The tool of a desktop robot arm is held level by a pull rod that runs beside the forearm.

- It joins two M3 screws, 152 mm apart. This distance must match the forearm's, or the tool tilts as the arm moves.
- Both screws turn in ball bearings that belong to the neighbouring plates.
- At one end the rod is clamped between a 6 mm shim and a nut, at the other between a 5 mm sleeve and a nut.
- The highest pull is 4.7 N. The rod isn't pushed in normal use.
- 1,000 are needed each year.

With a bearing already at each screw, this rod needs no moving fit of its own. It is a straight strip of 3 mm PVC sheet with a 3.1 mm hole at each end, clamped fast to its screws.

The strip is 6.4 mm wide. Its section of 19 mm² sees 4.7 / 19 = 0.25 MPa, so strength decides nothing; the width gives a strip that survives handling by pupils. The eyes widen to 12.8 mm, which leaves 4.8 mm of plastic round each hole, and they run into the strip with soft curves.

Both holes are drilled in the same setting as the outline. The distance between them then depends on the router alone. The match with the forearm depends on the screws too: each has about 0.1 mm of play in its hole until its nut is tight, so they can end up about 0.1 mm nearer or farther apart than the holes. The rod pulls at least 17 mm from the wrist's pivot, so this tilts the tool by 0.1 / 17 = 0.006 rad, or about 0.3°.

The model, in build123d:

```python
"""Upper rod."""

from functools import cache
from math import cos, radians, sin
from build123d import *

FOREARM = 152
THIN = 3
THICK = 12
LEAD_IN = 0.3
PRESS = 0.08  # bearing seats are this much under size: 1% of strain in the smallest
M3_PIVOT = 3.1
RIM, RIM_PLAY = 0.6, 0.1  # height and width of the small bearings' flanges, which lie sunk in the plates
ROD_W = 6.4
ROD_END_R = 6.4
ROD_NECK = 11


def polar(radius, angle, centre=(0, 0)):
    return (centre[0] + radius * cos(radians(angle)), centre[1] + radius * sin(radians(angle)))


DOWN = (Align.CENTER, Align.CENTER, Align.MAX)


def drill(diameter, *centres):
    """Through holes along z in the open part."""
    with Locations(*centres):
        Hole(diameter / 2)


def bore(diameter, z, *centres, depth=None, down=True):
    """Fitting holes with a lead-in, from the face at height z."""
    with Locations(*[Pos(x, y, z) * Rot(0 if down else 180, 0, 0) for x, y in centres]):
        Cylinder(diameter / 2, depth or THICK, align=DOWN, mode=Mode.SUBTRACT)
        Cone(diameter / 2, diameter / 2 + LEAD_IN, LEAD_IN, align=DOWN, mode=Mode.SUBTRACT)


def seat(bearing):
    return bearing[1] - PRESS


def rim_pocket(bearing):
    return bearing[1] + 2 * (RIM + RIM_PLAY)


def inlay(bearing, z, *centres):
    """Seats for flanged bearings that are pressed in flush with the face at height z."""
    down = z > 0
    floor = z - RIM if down else RIM
    with Locations(*[(x, y, z) for x, y in centres]):
        Cylinder(rim_pocket(bearing) / 2, 2 * RIM, mode=Mode.SUBTRACT)
    bore(seat(bearing), floor, *centres, down=down)


def rod(length, edge_a, edge_b, bearing=None):
    """A rod along x with round eyes; each edge is (angle at which it leaves the eye, x where it straightens, y)."""
    with BuildPart() as part:
        with BuildSketch():
            with BuildLine():
                for angle, x, y in (edge_a, edge_b):
                    FilletPolyline(polar(ROD_END_R, angle), (x, y), (length - x, y), polar(ROD_END_R, 180 - angle, (length, 0)), radius=15)
                ThreePointArc(polar(ROD_END_R, edge_a[0]), (-ROD_END_R, 0), polar(ROD_END_R, edge_b[0]))
                ThreePointArc(polar(ROD_END_R, 180 - edge_a[0], (length, 0)), (length + ROD_END_R, 0), polar(ROD_END_R, 180 - edge_b[0], (length, 0)))
            make_face()
        extrude(amount=THIN)
        drill(M3_PIVOT, (0, 0), (length, 0))
        if bearing:
            inlay(bearing, 0, (0, 0))
    return part.part


@cache
def make_upper_rod():
    return rod(FOREARM, (70, ROD_NECK, ROD_W / 2), (-70, ROD_NECK, -ROD_W / 2))


result = make_upper_rod()
```
